Cables cross a robot's elbow through the middle of an oil-filled hollow reducer, and this part keeps the oil away from them. Take the reducer's output face as zero. The arm behind it has a seat 66 mm across and 4 deep, in which the part stands still; the reducer's face carries an O-ring of 60 mm outside diameter. From 0 to 83 mm the reducer and its gear surround the part with a 54 mm bore, and the gear turns at up to 950 rpm. A lip seal 50 × 65 × 8 sits at 88 to 96 mm in the housing, which swings at 175°/s, and is pushed on over the free end. Nothing may reach past 103 mm. The cables need a 42 mm way. One robot takes one, so 100 a year.

The seal fixes the outside at 50 mm, which leaves 2 mm all round to the spinning bore. A 44 mm bore passes the cables and leaves a 3 mm wall.

A collar 65.8 across and 4 thick fills the arm's seat. The reducer holds it there, and its flat face covers the O-ring, so the part needs no screws. The full diameter runs to 98 mm, 2 past the seal. Then it tapers by 2 mm on the radius over 4 mm, so that the lip slides on without being cut. The end is at 102 mm.

It is turned from C45 hollow bar, which saves drilling out the core. The seal's track is hardened and ground, since a lip running for years in one place would groove soft steel. The bore's edges are chamfered for the cables.

CAD program (CadQuery, mm):

```python
"""Elbow tube."""

import cadquery as cq

LEAD_IN = 0.5
COLLAR = 4
SEAL_LEAD = (2, 4)  # the lead-in of a seal's track, on the radius and along it: DIN 3760
ELBOW_TUBE = (50, 44, 102, 66)

outside, bore, length, rim = ELBOW_TUBE

profile = [
    (bore / 2, -COLLAR + 0.8),
    (bore / 2 + 0.8, -COLLAR),
    (rim / 2 - 0.1, -COLLAR),
    (rim / 2 - 0.1, 0),
    (outside / 2, 0),
    (outside / 2, length - SEAL_LEAD[1]),
    (outside / 2 - SEAL_LEAD[0], length),
    (bore / 2 + LEAD_IN, length),
    (bore / 2, length - LEAD_IN),
]

result = cq.Workplane("XZ").polyline(profile).close().revolve(360, (0, 0, 0), (0, 1, 0))
```
